A cable disc brake hangs under a rail cart's cross tube, and this bracket holds it. Datum: the middle of the caliper's bolting face; x forward, y toward the disc, z up.

- Caliper: on the +y side of y = 0, covering x ±9 and z ±29 mm. Two M6 threads along y at z = ±20. It is put in from the rear.
- Cross tube: 30 mm wide, running along y, underside at z = 93, from x = −35 to −5.
- Load: 1,180 N up or down at x = 22.5, y = 22.5.
- The pad adjuster at x = 22.5 is turned from the −y side with a 5 mm key.
- The rail top is at z = −80; keep 25 mm above it.
- Wet, with brake dust.
- 40 a year.

The awkward part of this load is that it acts beside the bracket. About a flat 5 mm plate it makes 1,180 N × 25 mm = 29.5 Nm. Where that plate meets the tube, 30 mm wide, it has only 125 mm³: 236 MPa, while welded 5052 yields near 90.

So the plate gets a 40 mm flange along its rear edge, folded in one bend and welded along the tube with it. The angle section brings the weld to roughly 65 MPa, an estimate still to be tested.

The flange points away from the disc, which leaves the caliper's way in from the rear open. It stands 25 mm from the screw heads, enough for a key. The front edge stops at x = 11, so the adjuster can be reached past it, and the bottom at z = −32 stays 48 mm above the rail. Laser cutting places the two 6.6 mm holes.

The model, in FreeCAD:

```python
"""Caliper plate. The pads pull beside the plate; its flange, welded along the cross tube, keeps the caliper square to the disc."""

import math
import FreeCAD as App
import Part
from FreeCAD import Vector

WHEELBASE, AXLE_Z = 740, 80
BLOCK_HIGH = 42.9
CALIPER_BACK = 65
CALIPER_BOLTS = 40
CALIPER_PLATE_T = 5
CALIPER_FLANGE = 40
BIG = 40
SMALL = 30
RISER_HIGH = 40
DECK = AXLE_Z + BLOCK_HIGH + RISER_HIGH + BIG
CROSS_X = 655
X, Y, Z = Vector(1, 0, 0), Vector(0, 1, 0), Vector(0, 0, 1)
RIGHT = Vector(0, -1, 0)
SIDES = (-1, 1)
CLEAR = {3: 3.4, 4: 4.5, 5: 5.5, 6: 6.6, 8: 9, 10: 11, 12: 13.5, 16: 17}


def outline(*points):
    """A closed outline; a third number rounds that corner."""
    corners = [Vector(p[0], p[1], 0) for p in points]
    bends = []
    for i, p in enumerate(points):
        corner = corners[i]
        if len(p) > 2 and p[2]:
            r = p[2]
            a = (corners[i - 1] - corner).normalize()
            b = (corners[(i + 1) % len(corners)] - corner).normalize()
            half = a.getAngle(b) / 2
            reach = r / math.tan(half)
            middle = corner + (a + b).normalize() * (r / math.sin(half) - r)
            bends.append((corner + a * reach, middle, corner + b * reach))
        else:
            bends.append((corner,))
    edges = []
    for i, bend in enumerate(bends):
        edges.append(Part.LineSegment(bends[i - 1][-1], bend[0]).toShape())
        if len(bend) == 3:
            edges.append(Part.Arc(*bend).toShape())
    return Part.Face(Part.Wire(edges))


def along_x(face, span):
    """Extrudes an outline in (y, z)."""
    face.Placement = App.Placement(X * span[0], App.Rotation(Vector(1, 1, 1), 120))
    return face.extrude(X * (span[1] - span[0]))


def along_y(face, span):
    """Extrudes an outline in (x, z)."""
    face.Placement = App.Placement(Y * span[0], App.Rotation(X, 90))
    return face.extrude(Y * (span[1] - span[0]))


def along_z(face, span):
    """Extrudes an outline in (x, y)."""
    face.Placement = App.Placement(Z * span[0], App.Rotation())
    return face.extrude(Z * (span[1] - span[0]))


top, bottom, left, right = DECK - SMALL - AXLE_Z, -32, CROSS_X - SMALL / 2 - WHEELBASE + CALIPER_BACK, 11

# The section of the sheet, bent at its corner with inside radius r
t, r = CALIPER_PLATE_T, 1.5 * CALIPER_PLATE_T
section = outline((right, 0), (left, 0, r + t), (left, -CALIPER_FLANGE),
                  (left + t, -CALIPER_FLANGE), (left + t, -t, r), (right, -t))
plate = along_z(section, (bottom, top))
plate = plate.common(along_y(outline((left, top), (left, bottom), (right, bottom, 6), (right, 50, 20), (left + SMALL, top)), (-CALIPER_FLANGE, 0)))
plate = plate.common(along_x(outline((0, top), (-CALIPER_FLANGE, top), (-CALIPER_FLANGE, bottom, 6), (0, bottom)), (left, right)))
for s in SIDES:
    plate = plate.cut(Part.makeCylinder(CLEAR[6] / 2, CALIPER_PLATE_T, Vector(0, 0, s * CALIPER_BOLTS / 2), RIGHT))

result = plate.removeSplitter()
Part.show(result)
```
